- Clamps a flanged ball bearing, which locates a gear shaft in a robot wrist.
- Datum: the housing's flat face and the shaft's axis. On the face lie a 0.5 mm shim, the bearing's flange (27 mm across, 1.5 mm thick) and a second 0.5 mm shim, 28 mm across. Shims come in steps of 0.05 mm.
- The shaft is 12 mm thick. Its pinion, 30 mm across, starts 5 mm above the face.
- A parallel sleeve, 34 mm across, spins with its axis 35 mm away. It carries a 44 mm wheel, also from 5 mm above the face.
- The pocket's wall is 16.5 mm from the shaft's axis on the side away from the sleeve. Toward the sleeve the pocket opens into a 90 mm bore round the sleeve's axis.
- Thrust 50 N; no play allowed.
- 400 a year.

The space decides this piece. Only 5 mm lies between the housing and the gears, so the retainer is 4.5 mm thick. Its round part has a 16 mm radius, which leaves 0.5 mm to the pocket's wall and 35 − 17 − 16 = 2 mm to the spinning sleeve.

Screws don't fit in that ring. They go into two ears, 10.5 mm toward the sleeve and 21 mm to either side. There an M4 head clears both the pinion and the wheel, although it stands higher than their lower faces. The ears' flanks pass the corners where the pocket's two bores meet by 0.3 mm.

A recess of 28.5 mm takes flange and shims. The stack is nominally 2.5 mm and the recess 2.47 mm deep, so the screws pinch it by 0.03 mm. But a bearing's flange may be 0.12 mm thinner than its nominal size, which would leave 0.09 mm of play. So flange and recess are measured at assembly, and the shims chosen to make the stack 0.02 to 0.07 mm thicker than the recess is deep. Then no play remains. Above it stays a 2 mm web with a 22 mm hole for the shaft.

The web is thin and must not give, hence steel C45. It is milled from flat bar, recess and holes in one clamping, and blackened.

The model, in CadQuery:

```python
"""Bearing retainer."""

import math
import cadquery as cq


def polar(r, angle, center=(0, 0)):
    return (
        center[0] + r * math.cos(math.radians(angle)),
        center[1] + r * math.sin(math.radians(angle)),
    )


CLEAR = {3: 3.4, 4: 4.5, 5: 5.5, 6: 6.6, 8: 9, 10: 11, 12: 13.5, 14: 15.5}
SHIM_T = 0.5
BEARING_FLANGE = 27
BEARING_FLANGE_T = 1.5
RETAINER_T = 4.5
RETAINER_RECESS = 2 * SHIM_T + BEARING_FLANGE_T - 0.03
RETAINER_HOLES = [(-10.5, side * 21) for side in (-1, 1)]
RETAINER_R, EAR_R = 16, 5
RETAINER_BORES = (BEARING_FLANGE + 1.5, 22)

# Directions from the centres to where the straight sides touch the arcs
lower, upper = RETAINER_HOLES
middle = math.degrees(math.atan2(upper[1], upper[0]))
spread = math.degrees(math.acos((RETAINER_R - EAR_R) / math.hypot(*upper)))
right, left = middle - spread, middle + spread

retainer = (
    cq.Workplane("XY")
    .moveTo(*polar(RETAINER_R, -right))
    .threePointArc((RETAINER_R, 0), polar(RETAINER_R, right))
    .lineTo(*polar(EAR_R, right, upper))
    .threePointArc(polar(EAR_R, middle, upper), polar(EAR_R, left, upper))
    .lineTo(*polar(RETAINER_R, left))
    .threePointArc((-RETAINER_R, 0), polar(RETAINER_R, -left))
    .lineTo(*polar(EAR_R, -left, lower))
    .threePointArc(polar(EAR_R, -middle, lower), polar(EAR_R, -right, lower))
    .close()
    .extrude(RETAINER_T)
)

# Recess for the bearing flange, and the bore through
recess = cq.Workplane("XY").circle(RETAINER_BORES[0] / 2).extrude(RETAINER_RECESS)
bore = cq.Workplane("XY").circle(RETAINER_BORES[1] / 2).extrude(RETAINER_T)
retainer = retainer.cut(recess).cut(bore)

# Screw holes
holes = cq.Workplane("XY").pushPoints(RETAINER_HOLES).circle(CLEAR[4] / 2).extrude(RETAINER_T)
retainer = retainer.cut(holes)

result = retainer
```
